Two posts join the wheel frame of an overhead watering carriage to the cross beam that hangs below it and carries the boom. Each fits between the top of the beam, which is 50 mm wide fore and aft, and the underside of a 40 mm square side tube 90 mm higher. Both neighbours are thin-walled stainless, 2 mm in the side tube and 1.5 mm in the beam, and the joints are permanent. The beam has vent holes of its own, which are plugged after welding. A post carries 480 N in tension. When the carriage hits its end buffers the boom swings on, which puts about 300 N m of fore-and-aft bending into each post. Drips of fertiliser run down it. The yearly need is 600.

The hanging weight hardly matters: 480 N on a section of about 340 mm² is under 2 MPa. The swing of the boom sets the size. A 50 × 40 × 2 mm tube with its 50 mm fore and aft has a section modulus of about 4,860 mm³, so 300 N m gives 62 MPa, which stainless 304 takes with a good margin.

The 40 mm width also matches the side tube above, so the walls line up and the load passes from wall to wall instead of bending a thin face. The 50 mm depth does the same on the beam below. A 40 mm square post would stand 5 mm inside the beam's walls and bend a thin face: with a yield-line length of 370 mm, the beam's 1.5 mm top takes only 210 MPa × (1.5 mm)² × 370 mm = 175 N m, against 300 N m. With the walls in line, the beam gives only when its section, 50 mm wide and 60 mm high, is pushed out of square, at 2 × 210 MPa × 1.5 mm × (40 × 1.5 + √(50 × 60 × 1.5 × (50 + 60))) mm² = 480 N m. The post leaves no ledge fore and aft, so the weld there fills the groove over the beam's rounded edges.

The post is sawn square to 90 mm and has no holes. It is TIG welded all round at both ends, which also closes it against water, and is passivated with the finished frame. In a post with no vent, the last seam heats the air inside until it blows through the molten bead. The beam's designer is therefore asked for a 4 mm hole in the beam's top, in the middle of each post's foot, drilled before welding, so that the post breathes through the beam's vents.

The model, in CadQuery:

```python
"""Drop post."""

import cadquery as cq

# 50 fore and aft, along Y, to stand on the beam's walls
w, h, wall, length = 40, 50, 2, 90


def corner_radius(wall):
    """Structural hollow sections to EN 10219 are rounder than thin precision tube."""
    return 2 * wall if wall >= 3 else wall + 0.5


outer = cq.Workplane("XY").rect(w, h).extrude(length).edges("|Z").fillet(corner_radius(wall))
inner = (
    cq.Workplane("XY")
    .rect(w - 2 * wall, h - 2 * wall)
    .extrude(length)
    .edges("|Z")
    .fillet(corner_radius(wall) - wall)
)

result = outer.cut(inner)
```
